- Keeps spray and dust off the electronics on a helicopter's tail boom.
- Datum: top face of an aluminium base plate, 154 x 116 x 2 mm with 4 mm corners; x along its length.
- Plate holes of 3.4 mm for M3 screws from below, at x = ±69, y = ±50.
- A foam gasket lies along the plate's edge, 3.5 mm wide and 3 mm thick. It seals when squeezed to 2 mm and must not be crushed further.
- The contents need 58 mm of height. A 44 g battery and a 22 g radio hang from the roof on tape.
- A switch with a 12 mm body goes through the +y side at x = -38, 48 mm up.
- Taken off for service; rinsed daily. 200 a year.

The seal sets the shape. An inner ledge, 2.5 mm thick, presses on the gasket, and the room widens again above it. A moulding tool would need a collapsing core for that, which 200 a year do not repay, so I print it in PA12 powder.

Four feet, 8 mm across and 2 mm high, stand on the plate at the screws. They stop the ledge at 2 mm, however hard the screws are driven. Bosses above them have 4 mm holes, 7 mm deep, for heat-set M3 inserts, since the cover comes off often.

A skirt hangs 1.5 mm past the plate's top edge with 0.5 mm of play, so water running down the walls drips off outside the gasket. Walls are 1.5 mm and the roof 1.8 mm, with 59.2 mm of height inside. The switch has a 12.4 mm hole.

The model, in build123d:

```python
"""Box cover. Its origin lies on the base. Four feet set how far its ledge squeezes the gasket, and its skirt hangs over the base's edge."""

import math
from build123d import *

BOX = (158, 120, 61)
BOX_SCREWS, BOX_WALL, GASKET = [(x, y) for x in (-69, 69) for y in (-50, 50)], 1.5, (3.5, 3, 2)  # the gasket's width, free and fitted height
BOARDS_X = (-38, 38)
SWITCH_Z = 50
Y = Vector(0, 1, 0)
Z = Vector(0, 0, 1)
UP = (Align.CENTER, Align.CENTER, Align.MIN)


def sin(a):
    return math.sin(math.radians(a))


def cos(a):
    return math.cos(math.radians(a))


def at(point, z=Z, x=None):
    """A place whose z runs along z."""
    return Location(Plane(Vector(point), x_dir=x, z_dir=z))


def outline(points):
    """A face in XY through corners (x, y) or (x, y, radius)."""
    if sum(a[0] * b[1] - b[0] * a[1] for a, b in zip(points, points[1:] + points[:1])) < 0:
        points = points[::-1]
    runs = []
    for a, b, c in zip(points[-1:] + points[:-1], points, points[1:] + points[:1]):
        p, r = Vector(*b[:2]), b[2] if len(b) > 2 else 0
        u, v = (Vector(*a[:2]) - p).normalized(), (Vector(*c[:2]) - p).normalized()
        half = u.get_angle(v) / 2
        t = r * cos(half) / sin(half)
        runs.append((p + u * t, p + (u + v).normalized() * (r / sin(half) - r) if r else None, p + v * t))
    edges = []
    for (a, m, b), (c, _, _) in zip(runs, runs[1:] + runs[:1]):
        edges += [Edge.make_three_point_arc(a, m, b)] if m is not None else []
        edges += [Edge.make_line(b, c)] if (c - b).length > 1e-6 else []
    return Face(Wire(edges))


def oblong(x0, y0, x1, y1, r=0):
    return outline([(x0, y0, r), (x1, y0, r), (x1, y1, r), (x0, y1, r)])


def bore(point, along, d, depth, lead=0):
    """A plain hole from a point, with a lead-in chamfer if asked."""
    with Locations(at(point, along)):
        Cylinder(d / 2, depth, align=UP, mode=Mode.SUBTRACT)
        if lead:
            Cone(d / 2 + lead, d / 2, lead, align=UP, mode=Mode.SUBTRACT)


def box_plan(inset, r):
    return oblong(inset - BOX[0] / 2, inset - BOX[1] / 2, BOX[0] / 2 - inset, BOX[1] / 2 - inset, r)


skirt, ledge = 1.5, GASKET[2]
with BuildPart() as cover:
    extrude(Plane.XY.offset(-skirt) * box_plan(0, 6), BOX[2] + skirt)
    fillet(cover.edges().group_by(Axis.Z)[-1], 3)
    extrude(Plane.XY.offset(ledge) * box_plan(BOX_WALL, 4.5), -ledge - skirt, mode=Mode.SUBTRACT)
    extrude(Plane.XY.offset(ledge) * box_plan(BOX_WALL + 0.5 + GASKET[0], 3), 2.5, mode=Mode.SUBTRACT)
    extrude(Plane.XY.offset(ledge + 2.5) * box_plan(BOX_WALL, 4.5), BOX[2] - 1.8 - ledge - 2.5, mode=Mode.SUBTRACT)
    for x, y in BOX_SCREWS:
        extrude(Plane.XY.offset(ledge) * oblong(x - math.copysign(4.5, x), y - math.copysign(4.5, y), x + math.copysign(9, x), y + math.copysign(9, y), 4.4), 10 - ledge, dir=Z)
        with Locations((x, y, 0)):
            Cylinder(4, ledge, align=UP)
        bore((x, y, 0), Z, 4, 7)  # heat-set insert
    bore((BOARDS_X[0], BOX[1] / 2, SWITCH_Z - 2), -Y, 12.4, 2)  # backup switch

result = cover.part
```
